The left bay of a laboratory cabinet needs a floor that carries 10 kg of stored goods and is wiped with disinfectant; 60 are made a year. It rests on two level rails, each 40 mm wide with centre lines 753 mm apart, between frame uprights that leave 515 mm side to side, and is held by an M4 screw into each rail at 57 and 458 mm from the left upright's face. Closed doors stand 27 mm ahead of the front rail's centre line, a rear cover 20 mm behind the rear one's, and nothing supports the floor between the rails.

Nothing holds the floor for 713 mm between the rails, so its stiffness has to come from its own edges. A flat 1.2 mm sheet 511 mm wide has a second moment of only 74 mm⁴. Folding 20 mm up along both sides raises that to about 5,600 mm⁴. With 100 N spread over it, the edges see 100 x 713/8 = 8.9 N m, or 30 MPa. The sheet between them will still dish a few millimetres, which stored goods don't mind.

The folds point up, so the underside lies flat on the rails and a spill can't run off sideways. At 511 mm the tray passes between the uprights with 2 mm each side and slides in from the front. It is 789 mm long and covers nearly all of both rails.

DC01 is laser-cut, folded twice and powder coated against disinfectant. Left square, the two cut edges that stand up could cut a hand that wipes the floor. So the laser rounds the upper corners of the folds to 3 mm, and all outer edges are broken by 0.3 mm on both faces before folding. Four 5 mm holes give the M4 screws half a millimetre all round.

CAD program (FreeCAD, mm):

```python
"""Left floor. x = 0 lies 735 mm to the right of the left upright's face, y = 0 lies 45 mm ahead of the front rail's centre line, and z = 0 is the top of the rails."""

import FreeCAD as App
import Part
from FreeCAD import Vector

EDGE_BREAK = 0.3  # on cut edges that a hand meets
FRONT_Y = 45
REAR_Y = 798
FLOOR_T, FLOOR_Y, FLOOR_INSET = 1.2, (27, 816), 55
FLOOR_X = {"left": (-733, -222), "right": (-172, 733)}
FLOOR_SCREW_X = {side: (a + FLOOR_INSET, b - FLOOR_INSET) for side, (a, b) in FLOOR_X.items()}


def block(x_span, y_span, z_span, radius):
    """A box whose two lower edges along y are rounded."""
    length = y_span[1] - y_span[0]
    box = Part.makeBox(x_span[1] - x_span[0], length, z_span[1] - z_span[0], Vector(x_span[0], y_span[0], z_span[0]))
    lower = [e for e in box.Edges if abs(e.Length - length) < 1e-4 and abs(e.CenterOfMass.z - z_span[0]) < 1e-4]
    return box.makeFillet(radius, lower)


def break_edges(sheet, thickness):
    """Chamfers a sheet's outline on both sides. Round holes are covered by what goes into them, and stay square."""
    rims = []
    for edge in sheet.Edges:
        box = edge.BoundBox
        across = abs(edge.Length - thickness) < 1e-4
        at_end = box.YLength < 0.01 and min(abs(box.YMin - y) for y in FLOOR_Y) < 0.01
        at_top = box.ZMin > 10
        if (at_end or at_top) and not across:
            rims.append(edge)
    return sheet.makeChamfer(EDGE_BREAK, rims)


side = "left"

left, right = FLOOR_X[side]
outside = block((left, right), FLOOR_Y, (0, 20), 2 * FLOOR_T)
inside = block((left + FLOOR_T, right - FLOOR_T), FLOOR_Y, (FLOOR_T, 20), FLOOR_T)
tray = outside.cut(inside)

for x in FLOOR_SCREW_X[side]:
    for y in (FRONT_Y, REAR_Y):
        tray = tray.cut(Part.makeCylinder(5 / 2, FLOOR_T + 2, Vector(x, y, -1)))

# upper corners of the folds
corners = [e for e in tray.Edges if abs(e.Length - FLOOR_T) < 1e-4 and abs(e.CenterOfMass.z - 20) < 1e-4]
tray = tray.makeFillet(3, corners)
tray = break_edges(tray, FLOOR_T)

result = tray
Part.show(result)
```
